Two of the drone's arms end in a red lamp, and this cap closes the tube and holds it. Origin: the tube's end, on its centre line, x outboard. The tube is 30 × 38 mm outside with 4 mm bevels, and 26 × 35.4 mm inside. A motor mount adds 4 mm on top, flush with the end. The base of the motor on it reaches 4.5 mm past the end, so the cap must stay lower than 23 mm above the centre line. Inside, a metal block takes everything higher than 7.5 mm above the centre line. Two 2.2 mm thread-forming screws come through the flanks at x −6, 5 mm below the centre line. The lamp is a board of 11 × 16 × 1.6 mm with parts on its outer face, behind a round lens 9 mm across; both are bonded, 4.5 mm below the centre line. Rain must stay out. 80 a year, and there's no mould money.

At 80 a year without a mould, sintered PA12 is the natural choice: pockets and cross holes cost nothing extra, and thread-forming screws hold in it.

A 3 mm face plate, 31 × 41.4 mm, covers the tube's opening and most of the motor mount's edge above it. Behind it an 11 mm plug fits the tube with about 0.35 mm a side. The plug is cut off 7.2 mm above the centre line, to pass under the metal block. Its 1.7 mm pilot holes meet the two side screws.

The board goes in from behind, into a 12 × 17 mm pocket, and lies on a ledge. A 1.6 mm recess in that ledge makes room for its parts. The lens sits in a 9.4 mm hole, which leaves 0.2 mm all round for adhesive, and that bond also keeps the rain out there. Shallow rings surround the lens.

Round the face plate, silicone keeps the rain out. A plate that lay dry on the tube's end would let it in, because the 0.35 mm gap behind it and the two screw holes lead inside. So the tube's end gets an unbroken 1.5 mm bead before the cap goes on, and each side screw a dab under its head. The cap is pressed home and screwed while the bead is wet. The silicone is a neutral-cure one, as the acid from the common kind attacks the lamp board's copper. To reach the lamp later, one takes out the screws and cuts the bead with a thin blade; the cap goes back on a fresh one.

CAD program (build123d, mm):

```python
"""Lamp cap. Its face plate is bedded on the tube's end in neutral-cure silicone."""

from build123d import *

SMALL_PILOT = 1.7
GLUE_GAP = 0.2
ARM_W = 30
ARM_H = 38
ARM_BEVEL = 4
ARM_EDGE = 1.5
ARM_WALL, ARM_FLANK = 1.3, 2  # the tube's walls: top and bottom, then flanks
MOUNT_DECK = 4
PLUG_W, PLUG_H, PLUG_R = ARM_W - 2 * (ARM_FLANK + GLUE_GAP), ARM_H - 2 * (ARM_WALL + GLUE_GAP), 5
INSERT_LOW = 7.5
TIP_CAP_T, TIP_PLUG_L, TIP_SCREW, LAMP_Z = 3, 11, (-6, -5), -4.5
TIP_POCKET = (12, 17)
LAMP_BOARD = (11, 16, 1.6)
LENS_D = 9
LAMP_SEAT = -1.5


def rounded(points, radius):
    """A polygon with all its corners rounded."""
    face = Face(Wire.make_polygon(points))
    face = face if face.normal_at().Z > 0 else -face
    return face.fillet_2d(radius, face.vertices())


def arm_outline(w, h, bevel):
    return rounded([(s * x, s * y) for s in (1, -1) for x, y in ((w / 2, bevel - h / 2), (w / 2, h / 2 - bevel), (w / 2 - bevel, h / 2), (bevel - w / 2, h / 2))], ARM_EDGE)


def tip_cap(hole):
    """The tube's end lies on x = 0; the plug goes in under the metal block."""
    with BuildPart() as cap:
        with BuildSketch(Plane.YZ):
            with Locations((0, MOUNT_DECK / 2)):
                add(arm_outline(ARM_W + 1, ARM_H + MOUNT_DECK - 0.6, ARM_BEVEL))
        extrude(amount=TIP_CAP_T)
        chamfer(cap.faces().sort_by(Axis.X)[-1].edges(), 0.8)
        with BuildSketch(Plane.YZ):
            RectangleRounded(PLUG_W - 0.3, PLUG_H - 0.3, PLUG_R)
            with Locations((0, INSERT_LOW - 0.3)):
                Rectangle(ARM_W, ARM_H, align=(Align.CENTER, Align.MIN), mode=Mode.SUBTRACT)
        extrude(amount=-TIP_PLUG_L)
        with BuildSketch(Plane.YZ.offset(LAMP_SEAT)):
            with Locations((0, LAMP_Z)):
                Rectangle(*TIP_POCKET)
        extrude(amount=-TIP_PLUG_L, mode=Mode.SUBTRACT)
        with Locations(Plane.YZ * Pos(0, LAMP_Z)):
            Cylinder(hole / 2, 4 * TIP_CAP_T, mode=Mode.SUBTRACT)
        with Locations(Plane.XZ * Pos(*TIP_SCREW)):
            Cylinder(SMALL_PILOT / 2, ARM_W, mode=Mode.SUBTRACT)
    return cap.part


blank = tip_cap(LENS_D + 2 * GLUE_GAP)
with BuildPart() as cap:
    add(blank)
    with BuildSketch(Plane.YZ.offset(TIP_CAP_T)):  # rings round the lens
        with Locations((0, LAMP_Z)):
            for r in (21, 18, 15, 12, 9, 6.5):
                Circle(r + 0.6)
                Circle(r - 0.6, mode=Mode.SUBTRACT)
        with Locations((0, MOUNT_DECK / 2)):
            add(arm_outline(ARM_W - 3, ARM_H, ARM_BEVEL - 1), mode=Mode.INTERSECT)
    extrude(amount=-0.8, mode=Mode.SUBTRACT)
    with BuildSketch(Plane.YZ.offset(LAMP_SEAT)):  # room for the lamp board's parts
        with Locations((0, LAMP_Z)):
            Rectangle(LAMP_BOARD[0] - 2, LAMP_BOARD[1] - 2)
    extrude(amount=1.6, mode=Mode.SUBTRACT)

result = cap.part
```
